Design the lower body and dirt bin of a battery pool cleaner, 50,000 a year, for chlorinated water, sun and a 75 N lift when full. Measured from the centre axis and the pool floor, with x along travel: the shell sits on it at 330 mm diameter, 59 mm up, held by four 26 mm clips at 45° to x on 3 mm pins (radius 160.5, 45 up); the filter rests 52 up, round a 114 mm drive unit reached from below; and four wheel forks stand on 10 mm stems on the axes (radius 134.5, shoulder 54 up), pegged 17 mm from the stem, those on y locked, those on x free by 1.5° each way or, when set in half a turn round, either locked straight or steering at 12 to 15°. It also carries two 85 x 25 x 25 mm steel bars, kept dry, at y ±81, and, each repeated half a turn round, a 28 x 80 mm suction mouth at (87, -44) with a 100 x 3.2 mm scraper and a flap on 3 mm pins at x 69.6, 22.5 up, and a 40 mm drain valve at (72, 68), with a 40 mm screen over it on the bin's floor.

So many neighbours in one bin call for a single moulding, and the sun for ASA. Walls are mostly 2.5 mm. It is moulded upside down, with the sprue under the floor.

The clip pins' holes lie across the mould's draw, so they are drilled afterwards, at 2.95 mm for a press fit. An open collar lets the drive unit through, with its top level with the shelf so that the filter rests on both.

The wheel towers rise past the filter to its clean side. Their roofs are therefore shut, the peg grooves are blind, and the stems have only 0.17 mm of play all round.

Each steel bar gets a box whose walls thin from about 2.5 to 1.9 mm at the top, where a lid is welded on. The flaps' pins snap through a 2.3 mm throat into a 3.3 mm seat and lie loose there, so the flaps fall shut by their own weight. A key on the rim lets the shell on one way only.

The part in build123d (millimetres):

```python
"""Tray."""

import math
from functools import cache
from build123d import *

WALL, DRAFT = 2.5, 1
RIM_R, SEAM_Z, SHELF_Z, FLOOR_Z = 165, 59, 49.5, 9
SHELF_TOP, FLOOR_TOP = SHELF_Z + WALL, FLOOR_Z + WALL
BASIN_R, BASIN_KNEE, BELLY_R, BELLY_X, BELLY_ANGLE, BOWL_R = 152, 38, 137, 104, 35.5, 106
BELLY_DRAFT, BELLY_BLEND, POCKET_R, KEY_W, KEY_H = 4, 4.5, 29, 12, 4
COLLAR_R = 58.2
TOWER_AT, TOWER_D, TOWER_Z, SOCKET_Z = 134.5, 50, 54, 71
PEG_AT, PEG_T, PEG_L, PEG_H = 17, 1.8, 4, 2.2  # a fork's peg, from its stem
GROOVES = {"A": (180, 180), "B": (192, 195), "C": (-1.5, 1.5)}
INTAKE_X, INTAKE_Y, INTAKE_W, INTAKE_L, INTAKE_Z, INTAKE_WALL = 87, -44, 28, 80, 21, 2.2
FLAP_X = 69.6
FLAP_Z = INTAKE_Z + 1.5
FLAP_PIN = 3
LUG_AT = INTAKE_L / 2 + 5
FLAP_PLAY, LUG_THROAT = 0.3, 2.3  # a flap's pin snaps through the throat and lies loose in a round seat
SCRAPER_L = 100
SCRAPER_T = 3.2
SCRAPER_TOP = 16
SLEEVE_Z = 27
DRAIN_AT = (72, 68)
DRAIN_D = 40
DRAIN_STEM = 4
DRAIN_SPOKES = 6
BALLAST_L, BALLAST_W, BALLAST_AT, BALLAST_PLAY, BOX_WALL = 85, 25, 81, 0.4, 2.2
TONGUE_H = 1.2
CRUSH_H = 1
BOX_TOP = FLOOR_TOP + BALLAST_W + CRUSH_H + TONGUE_H
STEM_D = 10
CLIP_ANGLES = (45, 135, 225, 315)
CLIP_W = 26
CLIP_U = 160.5
CLIP_Z = 45
CLIP_R = 3
CLIP_PIN = 3
CLIP_GAP = CLIP_W / 2 + 0.4
CHEEK_W = 4.6
NOTCH_U = 156.9
CUT, KEEP = Mode.SUBTRACT, Mode.INTERSECT
ACROSS = Rot(90, 0, 0)


def outline(*corners, arcs=(), plane=Plane.XY):
    """A closed sketch. A third number rounds that corner; the corners numbered in arcs are the middles of arcs."""
    points = [c[:2] for c in (*corners, corners[0])]
    with BuildSketch() as sketch:
        with BuildLine():
            for k in range(len(corners)):
                if k + 1 in arcs:
                    ThreePointArc(*points[k:k + 3])
                elif k not in arcs:
                    Line(*points[k:k + 2])
        make_face()
        for corner in (c for c in corners if len(c) > 2):
            fillet(sketch.vertices().sort_by_distance((*corner[:2], 0))[0], corner[2])
    face = sketch.face()
    return plane * (face if face.normal_at().Z > 0 else -face)


def section(*corners, arcs=()):
    """An outline in radius (or x) and height."""
    return outline(*corners, arcs=arcs, plane=Plane.XZ)


def both_sides(*half):
    """The corners of an outline that is symmetric about its second axis."""
    return (*half, *((-c[0], *c[1:]) for c in reversed(half) if c[0]))


def drafted(face, z0, z1, angle=DRAFT):
    """The outline as drawn at z0, narrowing toward z1."""
    with BuildPart() as feature:
        extrude(face, abs(z1 - z0), taper=angle)
        if z1 < z0:
            mirror(about=Plane.XY, mode=Mode.REPLACE)
    return Pos(0, 0, z0) * feature.part.solid()


def pad(x0, x1, y0, y1, z0, z1, angle=DRAFT):
    return drafted(outline((x0, y0), (x1, y0), (x1, y1), (x0, y1)), z0, z1, angle)


def posts(d, z0, z1, spots=((0, 0),), angle=DRAFT):
    """Bosses or core pins, d across at z0 and narrowing toward z1."""
    tip = d / 2 - abs(z1 - z0) * math.tan(math.radians(angle))
    post = Solid.revolve(section((0, z0), (d / 2, z0), (tip, z1), (0, z1)), 360, Axis.Z)
    return [Pos(x, y) * post for x, y in spots]


def polar(radius, angles):
    return [(radius * math.cos(math.radians(a)), radius * math.sin(math.radians(a))) for a in angles]


def around(shape, angles=(0, 90, 180, 270)):
    return [Rot(0, 0, a) * shape for a in angles]


TOWERS = polar(TOWER_AT, (0, 180, 90, 270))


def wheel_pocket(inset):
    """The plan of the bay that the wheel on +x stands in, grown by inset."""
    with BuildSketch() as plan:
        with Locations((TOWER_AT, 0)):
            Circle(POCKET_R + inset)
        add(outline((125.5 - inset, 0), (148 - inset, -90), (180, -90), (180, 90), (148 - inset, 90)))
        fillet([v for v in plan.vertices() if 20 < abs(v.Y) < 50], 9 - inset)
    return plan.face()


def belly_plan(inset):
    """The flat floor: a band across the robot that fans out into the two bellies."""
    angle = math.radians(BELLY_ANGLE)
    fan = [(x, x * math.tan(angle) + inset / math.cos(angle)) for x in (BELLY_X - inset, BASIN_R)] + [(BASIN_R, RIM_R)]
    return outline(*both_sides(*((x, -y) for x, y in reversed(fan)), *fan))


def belly_corners():
    """What is rounded off the four slanting edges where the bellies' flanks meet their outer walls."""
    r, rise = BELLY_BLEND, BASIN_KNEE - FLOOR_Z
    slant = Vector(BASIN_R - 0.3 - BELLY_R, -rise * math.tan(math.radians(BELLY_DRAFT)), rise)
    plan = outline((0.3, r), (-r / 4, r / 4), (-r, -0.3), (-r, -r), (r, -r), (r, r), arcs=(1,))
    corner = Rot(0, 0, BELLY_ANGLE) * Solid.extrude(Pos(Vector(BELLY_R, 0, FLOOR_Z) - slant / 10) * plan, slant * 1.1)
    return around(corner, (0, 180)) + around(corner.mirror(Plane.XZ), (0, 180))


@cache
def basin(inset):
    """The tray below its shelf: a bowl with two fuller bellies, less the wheel bays."""
    floor, top = FLOOR_Z + inset, SHELF_Z + 1 + 2 * inset
    with BuildPart() as ends:
        add(drafted(belly_plan(inset - 3.5), 59, 1, BELLY_DRAFT))
        add(belly_corners(), mode=CUT)
        revolve(section((0, 0), (BOWL_R - 28, 0), (BOWL_R - 5, FLOOR_Z - 1.5 + inset), (130 - inset / 2, 20.5 + inset),
                        (BASIN_R + 4 - inset, BASIN_KNEE + 3 + inset), (BASIN_R + 4, 60), (0, 60), arcs=(3,)))
    with BuildPart() as body:
        revolve(section((0, floor), (BELLY_R - 0.6 * inset, floor, 4 - inset), (BASIN_R - 0.3 - inset, BASIN_KNEE + inset / 4, 6 - inset),
                        (BASIN_R - inset, top), (0, top)))
        add(ends.part, mode=KEEP)
        add(around(drafted(wheel_pocket(inset), FLOOR_Z - 1, 60, 1.5)), mode=CUT)
    return body.part


def steering_groove(start, end, grow=0):
    """The way of a fork's peg about its stem, from one angle to the other: a blind groove, or with grow the blister over it."""
    near, far, side = PEG_AT - PEG_L / 2 - 0.4 - grow, PEG_AT + PEG_L / 2 + 0.4 + grow, PEG_T / 2 + 0.1 + grow
    corner = lambda r, y, angle: tuple(Vector(-r, y).rotate(Axis.Z, angle))[:2]
    plan = outline(corner(near, side, start), corner(far, side, start), corner(math.hypot(far, side), 0, (start + end) / 2),
                   corner(far, -side, end), corner(near, -side, end), arcs=(2,))
    return drafted(plan, TOWER_Z - 1 + grow, TOWER_Z + PEG_H + 0.4 + grow, 0)


def steering_grooves(grow=0):
    """Three at each end, and one that locks each side fork."""
    ends = [Pos(TOWER_AT) * steering_groove(*groove, grow) for groove in GROOVES.values()]
    return [s for groove in (*ends, Pos(0, -TOWER_AT) * steering_groove(0, 0, grow)) for s in around(groove, (0, 180))]


def stem_socket():
    """The sleeve that a fork's stem turns in, with four gussets."""
    with BuildPart() as socket:
        add(around(pad(0, STEM_D + 3, -0.9, 0.9, TOWER_Z + 1, SOCKET_Z - 2), range(45, 360, 90)))
        add(posts(2 * STEM_D + 6, TOWER_Z + 1, SOCKET_Z - 2, angle=24), mode=KEEP)
        add(posts(STEM_D + 5.4, TOWER_Z + 1, SOCKET_Z))
    return socket.part


def intake_walls():
    """The wall round one intake, with the sleeves for the scraper's prongs and the lugs for the flap's pins."""
    w, l, sleeve = INTAKE_W / 2 + INTAKE_WALL, INTAKE_L / 2 + INTAKE_WALL, SCRAPER_L / 2 + 2.4
    seat, neck, x = (FLAP_PIN + FLAP_PLAY) / 2, LUG_THROAT / 2, FLAP_X - INTAKE_X
    with BuildPart() as walls:
        add(pad(-w - 0.2, w + 0.2, -l - 0.2, l + 0.2, FLOOR_Z + 1, INTAKE_Z))
        add(pad(w - 1, w + 1.2, l - 9.5, l, FLOOR_TOP, INTAKE_Z - 1))  # joins it to the wheel bay
        add(around(pad(-4.2, 4.2, l - 1, sleeve - 1, FLOOR_Z + 1, SCRAPER_TOP + 2), (0, 180)))
        add(around(pad(-4.4, 4.4, l + 0.8, sleeve, FLOOR_Z + 1, SLEEVE_Z), (0, 180)))
        for y in (-LUG_AT, LUG_AT):
            add(pad(x - 3.1, x + 3.1, y - 1.8, y + 1.8, FLOOR_Z + 1, FLAP_Z + 3.5))
            throat = both_sides((0, -seat), (neck, math.sqrt(seat**2 - neck**2)), (neck, 1.8), (seat + 0.4, 4))
            extrude(Pos(x, y, FLAP_Z) * section(throat[-1], *throat[:-1], arcs=(1,)), 2.4, both=True, mode=CUT)
            add(pad(x - 0.7, x + 0.7, y - 2.4, y + 2.4, FLAP_Z, FLAP_Z - 7), mode=CUT)  # lets the lug spring open
    return Pos(INTAKE_X, INTAKE_Y) * walls.part


def intake_openings():
    """The mouth, 12 clear on each side of the scraper, and the scraper's seat: a groove for its bar and a hole for each prong."""
    end, t = SCRAPER_L / 2 + 0.4, SCRAPER_T / 2 + 0.35
    slot = pad(-INTAKE_W / 2 - 0.2, INTAKE_W / 2 + 0.2, -INTAKE_L / 2 - 0.2, INTAKE_L / 2 + 0.2, FLOOR_Z - 1, INTAKE_Z + 1)
    prongs = around(pad(-t, t, end - 5, end, FLOOR_Z - 1, SLEEVE_Z + 1, 0.6), (0, 180))
    bar = pad(-t, t, 1 - end, end - 1, FLOOR_Z - 1, SCRAPER_TOP, 0.6)
    return [Pos(INTAKE_X, INTAKE_Y) * s for s in (slot, bar, *prongs)]


def drain_openings():
    """The windows of one drain, between spokes, and the hole for its valve's stem."""
    with BuildPart() as windows:
        revolve(section((DRAIN_STEM / 2 + 2.5, FLOOR_Z - 1), (DRAIN_D / 2 - 2, FLOOR_Z - 1), (DRAIN_D / 2 - 2, FLOOR_TOP + 1),
                        (DRAIN_STEM / 2 + 2.5, FLOOR_TOP + 1)))
        add(around(pad(0, DRAIN_D, -1, 1, FLOOR_Z - 2, FLOOR_TOP + 2, 0), range(0, 360, 360 // DRAIN_SPOKES)), mode=CUT)
        add(posts(DRAIN_STEM, FLOOR_Z - 1, FLOOR_TOP + 1, angle=0))
    return Pos(*DRAIN_AT) * windows.part


def ballast_plan(grow):
    x, y = BALLAST_L / 2 + BALLAST_PLAY + grow, BALLAST_W / 2 + BALLAST_PLAY + grow
    return outline(*both_sides((x, -y, 0.8 + grow), (x, y, 0.8 + grow)))


def ballast_box():
    """Its walls thin toward the top, where the lid is welded on."""
    with BuildPart() as box:
        add(drafted(ballast_plan(BOX_WALL + 0.3), FLOOR_TOP - 1, BOX_TOP, 0.6))
        add(drafted(ballast_plan(0.3), BOX_TOP, FLOOR_TOP - 1, 0.6), mode=CUT)
    return Pos(0, BALLAST_AT) * box.part


def clip_seat():
    """The wall behind a clip and the two cheeks that carry its pin."""
    side, r = CLIP_GAP + CHEEK_W, CLIP_R + 1.4
    with BuildPart() as seat:
        add(pad(BASIN_R - 2.2, RIM_R - 1, -side, side, SHELF_Z + 0.5, CLIP_Z - r - 1))
        extrude(section((145, CLIP_Z - r), (RIM_R - 1.2, CLIP_Z - r, 3.5), (RIM_R - 1, SHELF_Z + 1), (145, SHELF_Z + 1)),
                side + 1, both=True, mode=KEEP)
        add(pad(BASIN_R - 3, RIM_R, -CLIP_GAP, CLIP_GAP, CLIP_Z - r - 2, SHELF_Z + 0.2, 0.6), mode=CUT)
        add(pad(NOTCH_U - WALL, RIM_R - 2.4, -CLIP_GAP - WALL, CLIP_GAP + WALL, SHELF_Z + 0.1, SEAM_Z))
    return seat.part


@cache
def moulded_tray():
    with BuildPart() as tray:
        revolve(section((0, SHELF_Z), (RIM_R, SHELF_Z, 2), (RIM_R - 0.2, SEAM_Z), (RIM_R - WALL, SEAM_Z),
                        (RIM_R - WALL - 0.2, SHELF_TOP, 0.8), (0, SHELF_TOP)))
        add(basin(0))
        add(around(clip_seat(), CLIP_ANGLES))
        add(basin(WALL), mode=CUT)
        add(around(pad(NOTCH_U, RIM_R + 2, -CLIP_GAP - 0.1, CLIP_GAP + 0.1, SEAM_Z + 1, SHELF_Z - 0.5, 0.6), CLIP_ANGLES), mode=CUT)
        # The key that lets the shell on one way only
        add(pad(RIM_R - WALL + 0.1, RIM_R - 0.4, -KEY_W / 2, KEY_W / 2, SEAM_Z - 1, SEAM_Z + KEY_H, 3))
        # Collar round the drive unit, and the ballast's boxes
        add(posts(2 * COLLAR_R + 6, FLOOR_Z + 1, SHELF_TOP))
        add(posts(2 * COLLAR_R + 1.5, FLOOR_Z - 1, SHELF_TOP + 1) + posts(2 * COLLAR_R + 4.5, FLOOR_Z - 0.5, FLOOR_Z + 2, angle=45), mode=CUT)
        add(around(ballast_box(), (0, 180)))
        # Wheel towers; they stand on the clean side of the filter, so they are shut all but the stems' running fit
        add(posts(TOWER_D, SHELF_Z + 1, TOWER_Z + WALL, TOWERS, 2) + [Pos(*tower) * stem_socket() for tower in TOWERS])
        add(steering_grooves(1.8))
        add(posts(TOWER_D - 2 * WALL, SHELF_Z - 1, TOWER_Z, TOWERS, 2), mode=CUT)
        add(posts(STEM_D + 0.35, TOWER_Z - 1, SOCKET_Z + 1, TOWERS, 0.5) + posts(STEM_D + 1.4, TOWER_Z - 0.1, TOWER_Z + 1, TOWERS, 45), mode=CUT)
        add(steering_grooves(), mode=CUT)
        # Two screened drains in the floor empty the lifted robot in about 12 s; suction holds their valves shut
        add(around(Pos(*DRAIN_AT) * ring(DRAIN_D + 0.4, DRAIN_D + 3.4, FLOOR_TOP - 1, FLOOR_TOP + 1.5), (0, 180)))
        add(around(drain_openings(), (0, 180)), mode=CUT)
        # Intakes
        add(around(intake_walls(), (0, 180)))
        add([s for opening in intake_openings() for s in around(opening, (0, 180))], mode=CUT)
    return tray.part


def turned(*corners):
    with BuildPart() as part:
        revolve(section(*corners))
    return part.part


def ring(bore, outside, z0, z1):
    return turned((bore / 2, z0), (outside / 2, z0), (outside / 2, z1), (bore / 2, z1))


with BuildPart() as tray:
    add(moulded_tray())
    bore = Pos(CLIP_U, 0, CLIP_Z) * ACROSS * posts(CLIP_PIN - 0.05, -20, 20, angle=0)[0]
    add(around(bore, CLIP_ANGLES), mode=CUT)

result = tray.part
```
